Design the corner piece that joins a lower rail to a post in a steel frame on castors. The rail's top face, 80 mm wide, meets the post's upright face at a right angle. Take the line where they meet as the datum. Each face has two M8 threads 32 mm from that line, 18 mm to either side of the rail's middle. The screws are M8 x 20 with button heads 14 mm across, and need about 11 mm of their length below the tube's 4 mm wall. If a castor catches on a threshold, an 800 N push may pull the rail away from the post through this one joint. The piece may reach 60 mm along each face. Quantity: 1,600 a year.

Two flat faces at a right angle are what rolled angle already offers, so I saw the piece from 50 x 50 x 5 mm S235 angle and drill it. Nothing is bent or welded.

The screws settle the thickness: 20 - 4 - 11 leaves 5 mm under the head. That is also strong enough. The 800 N act 27 mm from the inner corner and bend the leg with 21.6 Nm. Over a length of 64 mm that is about 81 N/mm2, well under the steel's 235.

The 64 mm fit on the 80 mm rail and leave 14 mm from each hole's centre to the sawn end. Toward the leg's edge there are 18 mm. The holes are 9 mm, so the four screws can find their threads in welded tubes. Tumbling takes off the saw burrs before powder coating.

The part in CadQuery (millimetres):

```python
"""Cleat."""

import cadquery as cq

CLEAT, CLEAT_T, CLEAT_L, CLEAT_HOLE, CLEAT_PITCH = 50, 5, 64, 32, 36
CLEAT_ROW = (-CLEAT_PITCH / 2, CLEAT_PITCH / 2)
CLEAR = {3: 3.4, 4: 4.5, 5: 5.5, 6: 6.6, 8: 9, 10: 11, 16: 17.5}

cleat = (
    cq.Workplane("XZ")
    .polyline([(0, 0), (CLEAT, 0), (CLEAT, CLEAT_T), (CLEAT_T, CLEAT_T), (CLEAT_T, CLEAT), (0, CLEAT)])
    .close()
    .extrude(CLEAT_L / 2, both=True)
)

foot_holes = (
    cq.Workplane("XY")
    .pushPoints([(CLEAT_HOLE, y) for y in CLEAT_ROW])
    .circle(CLEAR[8] / 2)
    .extrude(CLEAT_T)
)
wall_holes = (
    cq.Workplane("YZ")
    .pushPoints([(y, CLEAT_HOLE) for y in CLEAT_ROW])
    .circle(CLEAR[8] / 2)
    .extrude(CLEAT_T)
)

result = cleat.cut(foot_holes).cut(wall_holes)
```
